Behind the piston of a 63 mm air cylinder, a cover closes the bore for life. It is never removed, and 5,000 are needed each year.

Measured forward from the body's rear face:

- The body has a 65 mm opening. A groove 67 mm across lies from 2 to 3.5 mm deep. From 3.5 mm, a 30° cone narrows to the 63 mm bore.
- Only 1.3 mm of body lies outside the groove floor, so nothing may press on that floor.
- The retracted piston lands on the cover at 9 mm, on a ring of 52 to 57 mm diameter. An air hole ends at 9 mm and must stay open.
- A 60 x 1.5 mm O-ring seals the cover in the bore.
- The cover carries 9.8 kN rearward at the stop, and 1.6 MPa at proof.
- It may not project from the body. A 100 kN press is available.

A cover that never comes out can be held by its own metal. I turn it from 5052-H32, which is ductile enough to flare cold.

As turned, the rim carries a collar 1.2 mm thick and 1.5 mm high. Once the cover rests on its cone, a punch spreads the collar to 66.2 mm. An anvil in the empty bore backs the cover's inner face meanwhile, or the punch would drive the cone forward and wedge the body open. The spread collar reaches 0.6 mm under the groove's edge and stays 0.4 mm off the floor, so the thin body wall is not stretched. The flared rim is 1.5 mm thick: 9.8 kN/(π·65·1.5) = 32 MPa in shear.

The disc is 6 mm thick within the rim. As a simply supported plate at proof it bends to about 1.24·1.6·(31.5/6)² = 55 MPa. The piston's blow lands near the rim and bends it by an estimated 45 MPa. The O-ring groove starts 1 mm from the inner face, on the 62.9 mm part that enters the bore.

The part in build123d (millimetres):

```python
"""Rear cover, as swaged; swaged = False gives it as turned.

z runs rearward from the cover's inner face, which lies 9 mm forward of the body's rear face.
"""

from math import radians, tan
from build123d import *

BORE = 63
EDGE = 0.3  # broken edges
LEAD_ANGLE = 30  # cones that lead a seal in
LEAD = 1 / tan(radians(LEAD_ANGLE))  # their length for each mm of radius
SLIP = 0.1  # play of the cover in the body, on the diameter
GLAND_DEPTH, GLAND_WIDTH = 1.15, 2
LENGTH = 96
SEAT_D = 65
REAR_THICKNESS, REAR_RECESS = 7, 2
REAR_DISC = 6  # its thickness within the rim
REAR_AT = LENGTH - REAR_RECESS - REAR_THICKNESS
REAR_GLAND = 1
SWAGE_WIDTH = 1.5
COLLAR_WIDTH, COLLAR_HEIGHT, COLLAR_FALL, COLLAR_FILLET = 1.2, 1.5, 0.4, 0.8
FLARE_D, FLARE_FILLET = 66.2, 2  # as swaged: it stays clear of the groove's floor, so that the body isn't stretched


def turned(line, mode=Mode.ADD):
    """Revolves a closed line of (diameter, z) about z."""
    with BuildSketch(Plane.XZ, mode=Mode.PRIVATE) as half_section:
        Polygon(*[(d / 2, z) for d, z in line], align=None)
    return revolve([Plane.XZ * face for face in half_section.sketch_local.faces()], Axis.Z, mode=mode)


def groove(root, over, start, width):
    """The section of a square groove between two diameters."""
    return [(root, start), (over, start), (over, start + width), (root, start + width)]


CONE_LENGTH = (SEAT_D - BORE) / 2 * LEAD
SWAGE_AT = LENGTH - REAR_RECESS - SWAGE_WIDTH
PILOT_D = BORE - SLIP
REAR_D = SEAT_D - SLIP
REAR_CONE = SWAGE_AT - REAR_AT - SLIP / 2 * LEAD
REAR_RIM = [(PILOT_D - 2 * EDGE, 0), (PILOT_D, EDGE), (PILOT_D, REAR_CONE - CONE_LENGTH), (REAR_D, REAR_CONE)]
COLLAR_TOP, COLLAR_BORE = REAR_DISC + COLLAR_HEIGHT, REAR_D - 2 * COLLAR_WIDTH
COLLAR_ROOT, COLLAR_CREST = (COLLAR_BORE, REAR_DISC), (COLLAR_BORE, COLLAR_TOP)
COLLAR = [(REAR_D, COLLAR_TOP - COLLAR_FALL), COLLAR_CREST]
FLARE = [
    (REAR_D, SWAGE_AT - REAR_AT), (FLARE_D - EDGE, SWAGE_AT - REAR_AT), (FLARE_D, REAR_THICKNESS - EDGE),
    (FLARE_D - 2 * EDGE, REAR_THICKNESS), (COLLAR_BORE + 2 * (REAR_THICKNESS - REAR_DISC), REAR_THICKNESS),
]
swaged = True

with BuildPart() as cover:
    turned([(0, 0), *REAR_RIM, *(FLARE if swaged else COLLAR), COLLAR_ROOT, (0, REAR_DISC)])
    collar_root = cover.edges().filter_by(GeomType.CIRCLE).filter_by_position(Axis.Z, REAR_DISC, REAR_DISC)
    fillet(collar_root, FLARE_FILLET if swaged else COLLAR_FILLET)
    turned(groove(BORE - 2 * GLAND_DEPTH, BORE, REAR_GLAND, GLAND_WIDTH), Mode.SUBTRACT)

result = cover.part
```
